In the base joint of a 70 kg robot arm, this gear passes the drive from a 28-tooth, module 2.5 pinion, 160 mm off the joint's axis, to a reducer's hollow input sleeve. Heights count from the sleeve's shoulder, which is 146 mm across with six M8 threads on a 128 mm circle: a 100 mm spigot rises to 6 mm, an 80x100x10 ball bearing that must support the gear lies from 6 to 16, the pinion's teeth run from -3 to 29, screw heads under a fixed flange hang down to 26 within a radius of 55 mm, and the greased room is 260 mm across with its roof at 34. Peak torque on the gear is 170 N m both ways, at up to 1,000 rpm; we need 300 a year and can't grind teeth.

The pinion and the 160 mm centres leave 100 teeth, 255 mm over the tips, which clears the room by 2.5 mm all round. A face of 26 mm stays 3 mm inside the pinion's at each end.

At 170 N m the teeth carry 170 / 0.125 = 1,360 N, and the flanks see about 460 MPa. Steel 42CrMo4, bought hardened and tempered, bears that without a quench that would warp teeth we can't grind afterwards. The blank is turned from a ring, its bore is ground, and the teeth are hobbed on that bore.

The 100 mm bore is 16 mm long: its first 6 mm sit on the spigot and the other 10 hold the bearing, so one ground surface centres both. Six 9 mm holes take M8 screws. A recess 215 mm across and 10 mm deep sinks their heads 2 mm below the rim, keeps clear of the fixed screw heads above, and still leaves a rim of 14 mm under the teeth.

CAD program (build123d, mm):

```python
"""Centre gear."""

import math
from dataclasses import dataclass, replace
from functools import cache
from build123d import *

WORLD = Location()
LEAD = 0.5  # lead-in chamfer of bores, pilots and shaft ends
CONE = 20  # degrees, of the lead-in over which a seal's lip is pushed
PITCH = {3: 0.5, 4: 0.7, 5: 0.8, 6: 1, 8: 1.25, 10: 1.5, 12: 1.75, 16: 2, 20: 2.5}
TAP_DRILL = {3: 2.5, 4: 3.3, 5: 4.2, 6: 5, 8: 6.8, 10: 8.5, 12: 10.2, 16: 14}
CLEARANCE = {3: 3.4, 4: 4.5, 5: 5.5, 6: 6.6, 8: 9, 10: 11, 12: 13.5, 16: 17.5, 20: 22}
COUNTERBORE = {3: 6.5, 4: 8, 5: 10, 6: 11, 8: 15, 10: 18, 12: 20, 16: 26}
HEAD = {3: (5.5, 2.5), 4: (7, 3), 5: (8.5, 4), 6: (10, 5), 8: (13, 6), 10: (16, 8), 12: (18, 10)}  # across, socket
DRILL_POINT = 0.3  # length of a 118 degree point, in diameters
BLACK = "blackened steel"


def top(z, x=0, y=0):
    return Plane((x, y, z), (1, 0, 0), (0, 0, 1))


def polar(radius, angle):
    return radius * math.cos(math.radians(angle)), radius * math.sin(math.radians(angle))


def ring(d, count, start=0):
    """Evenly spaced points on a circle of diameter d."""
    return tuple(polar(d / 2, start + 360 * k / count) for k in range(count))


def flipped(points):
    """The same points as they lie on a plane that looks the other way."""
    return tuple((u, -v) for u, v in points)


def box(u0, u1, v0, v1):
    return [(u0, v0), (u1, v0), (u1, v1), (u0, v1)]


def outline(plane, points, r=0):
    """A polygon on a plane with corners of radius r; a point may carry its own radius as a third number."""
    area = sum(a[0] * b[1] - b[0] * a[1] for a, b in zip(points, [*points[1:], points[0]]))
    points = list(points) if area > 0 else list(points)[::-1]
    face = Face(Wire.make_polygon([p[:2] for p in points]))
    for p in points:
        if radius := p[2] if len(p) > 2 else r:
            face = face.fillet_2d(radius, [min(face.vertices(), key=lambda v: math.dist((v.X, v.Y), p[:2]))])
    return plane * face


def profile(points):
    """A half section (radius, z) to be revolved about z."""
    return outline(Plane.XZ, points)


def turned(plane, points):
    """A half section (radius, height) revolved about the plane's normal."""
    return plane * Solid.revolve(profile(points), 360, Axis.Z)


def boss(plane, d, height, edge=0, taper=0):
    return turned(plane, [(0, 0), (d / 2, 0), (d / 2 - height * math.tan(math.radians(taper)), height, edge), (0, height)])


def cone_length(d, tip):
    return (d - tip) / 2 / math.tan(math.radians(CONE))


def stepped(outside, inside=(), start=0, lead=LEAD, cones=()):
    """Half section of a turned piece from steps (diameter, z at which it ends), with every sharp edge chamfered.
    Cones gives the z of each shoulder over which a seal's lip passes, and the diameter at which its lead-in begins."""
    def corners(steps):
        return [(d / 2, z) for (d, end), begin in zip(steps, [start, *(z for _, z in steps)]) for z in (begin, end)]

    points = corners(outside) + corners(inside or [(0, outside[-1][1])])[::-1]
    section = []
    for k, p in enumerate(points):
        before, here, after = Vector(points[k - 1]), Vector(p), Vector(points[(k + 1) % len(points)])
        a, b = here - before, after - here
        if p[1] in cones and 2 * p[0] > cones[p[1]]:
            tip, run = (cones[p[1]] / 2, p[1]), cone_length(2 * p[0], cones[p[1]])
            section += [tip, (p[0], p[1] + run)] if a.X else [(p[0], p[1] - run), tip]
        elif p[0] and a.cross(b).Z > 0 and min(a.length, b.length) > 2.2 * lead:
            section += [tuple(here - a.normalized() * lead)[:2], tuple(here + b.normalized() * lead)[:2]]
        else:
            section.append(p)
    return section


@dataclass(frozen=True)
class Feature:
    name: str
    plane: Plane

    def seen_from(self, frame):
        """The feature in the coordinates of a piece that stands on the plane frame."""
        return replace(self, plane=Plane(frame.location.inverse() * self.plane.location))

    def places(self):
        return [self.plane.location * Pos(*p) for p in self.at]


@dataclass(frozen=True)
class Holes(Feature):
    """Holes below the plane: "drill", "tap", "ream", or "flat" with a flat bottom. Metal may stand as high as above. Fine is the pitch of a fine thread."""

    at: tuple
    d: float
    depth: float
    kind: str = "drill"
    through: bool = False
    above: float = 0
    fine: float = 0

    @property
    def pitch(self):
        return self.fine or PITCH.get(self.d, 0)

    @property
    def drill(self):
        return {"tap": self.d - self.fine if self.fine else TAP_DRILL.get(self.d), "ream": self.d - 0.2}.get(self.kind, self.d)

    @property
    def drill_depth(self):
        return self.depth + (0 if self.through else {"tap": 2 * self.pitch, "ream": 1}.get(self.kind, 0))

    def shape(self):
        r, core = self.d / 2, self.drill / 2
        end = [(0, -self.depth), (r, -self.depth)]
        if not self.through and self.kind != "flat":
            tip = [(0, -self.drill_depth - DRILL_POINT * self.drill), (core, -self.drill_depth)]
            end = tip if self.kind == "drill" else [*tip, (core, -self.depth), (r, -self.depth)]
        return turned(Plane.XY, [*end, (r, self.above), (0, self.above)])


def machine(*features):
    """Takes the features off the piece that is being built."""
    if features:
        add([place * shape for feature in features for shape in [feature.shape()] for place in feature.places()], mode=Mode.SUBTRACT)


def reverse(plane):
    return Plane(plane.origin, plane.x_dir, -plane.z_dir)


@dataclass(frozen=True)
class Fasteners(Feature):
    at: tuple
    d: int
    length: int

    @property
    def names(self):
        return [f"{self.name}-{k + 1}" for k in range(len(self.at))]


@dataclass(frozen=True)
class Screws(Fasteners):
    """A group of socket screws whose heads bear on the plane, and which reach their thread after grip."""

    grip: float
    link: Location = WORLD
    finish: str = BLACK

    def clear(self, above=0):
        return Holes(f"{self.name} holes", self.plane, self.at, CLEARANCE[self.d], self.grip, through=True, above=above)

    def clear_from_behind(self, beyond=0):
        behind = reverse(self.plane.offset(-self.grip))
        return Holes(f"{self.name} holes", behind, flipped(self.at), CLEARANCE[self.d], self.grip + beyond, through=True)

    def sunk(self, depth):
        return Holes(f"{self.name} seats", self.plane.offset(depth), self.at, COUNTERBORE[self.d], depth, "flat")

    def tapped(self, through=0, above=0):
        depth = through or math.ceil(self.length - self.grip + 1.5 * PITCH[self.d])
        return Holes(f"{self.name} threads", self.plane.offset(-self.grip), self.at, self.d, depth, "tap", bool(through), above)

    def copies(self):
        return [self.link * place * make_screw(self.d, self.length) for place in self.places()]


BACKLASH = 0.04
SPLINE_PLAY = 0.02
PRESSURE_ANGLE = math.radians(20)


def flank(module, teeth, backlash=BACKLASH):
    """Points (radius, half the tooth's angle) up an involute flank."""
    pitch = module * teeth / 2
    base, root, tip = pitch * math.cos(PRESSURE_ANGLE), pitch - 1.25 * module, pitch + module
    start = max(base, root)

    def half(radius):
        slope = math.acos(base / radius)
        return (math.pi / 2 - backlash) / teeth + math.tan(PRESSURE_ANGLE) - PRESSURE_ANGLE - math.tan(slope) + slope

    return [(root, half(start))] * (root < start) + [(r, half(r)) for r in (start, (start + tip) / 2, tip)]


def toothed(module, teeth):
    """The outline of a spur wheel with a tooth on +x."""
    side, edges = flank(module, teeth), []
    for k in range(teeth):
        def at(radius, angle):
            return Vector(*polar(radius, math.degrees(angle) + 360 * k / teeth))

        up, down = [at(r, -a) for r, a in side], [at(r, a) for r, a in side[::-1]]
        edges += [Edge.make_line(*up[:2])] * (len(side) > 3) + [Edge.make_three_point_arc(*up[-3:]), Edge.make_three_point_arc(up[-1], at(side[-1][0], 0), down[0])]
        edges += [Edge.make_three_point_arc(*down[:3])] + [Edge.make_line(*down[-2:])] * (len(side) > 3)
        edges.append(Edge.make_line(down[-1], at(side[0][0], 2 * math.pi / teeth - side[0][1])))
    return Face(Wire(edges))


@dataclass(frozen=True)
class Spline:
    """A hobbed spline with a tooth on +x. The neck, its diameter and length, lets the hob run out."""

    module: float
    teeth: int
    neck: tuple = ()
    play: float = SPLINE_PLAY

    @property
    def tip(self):
        return self.module * (self.teeth + 2)

    @property
    def bore(self):
        return self.module * (self.teeth - 2)

    def points(self, play=0):
        """The outline of the teeth. Their short involute flanks are drawn straight."""
        m, slope = self.module, math.tan(PRESSURE_ANGLE - math.pi / 2 / self.teeth)
        side = [Vector(m * (self.teeth / 2 + rise), m * (math.pi / 4 - rise * slope) - play / 2) for rise in (-1.25, 1.2)]
        tooth = [*(Vector(p.X, -p.Y) for p in side), *side[::-1]]
        return [tuple(p.rotate(Axis.Z, 360 * k / self.teeth))[:2] for k in range(self.teeth) for p in tooth]


@dataclass(frozen=True)
class Splined(Feature):
    """From the plane up: the gaps between a shaft's teeth, or the room for those teeth in a hub."""

    spline: Spline
    length: float
    hub: bool = False
    at: tuple = ((0, 0),)

    def shape(self):
        teeth = Wire.make_polygon(self.spline.points(0 if self.hub else self.spline.play))
        return Solid.extrude(Face(teeth) if self.hub else Face(Wire.make_circle(self.spline.tip / 2 + 1), [teeth]), Vector(0, 0, self.length))


J1_MODULE = 2.5
CENTRE_TEETH = 100
CENTRE_GEAR_Z = 293
CENTRE_GEAR_WIDTH = 26
CENTRE_SCREWS = Screws("Centre gear screw", top(CENTRE_GEAR_Z + 16), ring(128, 6), 8, 25, 16)


@dataclass(frozen=True)
class Wheel:
    """A spur wheel: its teeth, where they begin and end, the steps of its blank, and its keyway (width, depth) or spline."""

    module: float
    teeth: int
    face: tuple
    outside: list
    inside: list
    keyway: tuple = None
    spline: Spline = None

    @property
    def bore(self):
        return self.inside[0][0]


def tip(module, teeth):
    return module * (teeth + 2)


CENTRE_GEAR = Wheel(J1_MODULE, CENTRE_TEETH, (0, CENTRE_GEAR_WIDTH), [(tip(J1_MODULE, CENTRE_TEETH), CENTRE_GEAR_WIDTH)], [(100, CENTRE_SCREWS.grip), (215, CENTRE_GEAR_WIDTH)])
CENTRE_GEAR_HOLES = CENTRE_SCREWS.clear().seen_from(top(CENTRE_GEAR_Z))


def spur_wheel(wheel, *holes):
    start, end = wheel.face
    with BuildPart() as gear:
        extrude(top(start) * toothed(wheel.module, wheel.teeth), end - start, clean=False)
        if start:
            add(boss(Plane.XY, wheel.outside[0][0], start), clean=False)
        bore = [p for p in stepped(wheel.outside, wheel.inside, lead=0.3) if p[0] < max(wheel.inside)[0] / 2 + 1]
        revolve(profile([(0, end), *bore, (0, 0)]), Axis.Z, mode=Mode.SUBTRACT, clean=False)
        if wheel.keyway:
            width, depth = wheel.keyway
            extrude(outline(Plane.XY, box(0, wheel.bore / 2 + depth, -width / 2, width / 2)), end, mode=Mode.SUBTRACT, clean=False)
        machine(*holes, *[Splined("Spline", Plane.XY, wheel.spline, end, hub=True)] * bool(wheel.spline))
    return gear.part


@cache
def make_screw(d, length):
    across, socket = HEAD[d]
    with BuildPart() as screw:
        revolve(profile([(0, -length), (d / 2 - 0.5, -length), (d / 2, 0.5 - length), (d / 2, 0), (across / 2, 0), (across / 2, 0.9 * d), (across / 2 - 0.1 * d, d), (0, d)]), Axis.Z)
        with BuildSketch(top(d)):
            RegularPolygon(socket / 2, 6, major_radius=False)
        extrude(amount=-0.55 * d, mode=Mode.SUBTRACT)
    return screw.part


result = spur_wheel(CENTRE_GEAR, CENTRE_GEAR_HOLES)
```
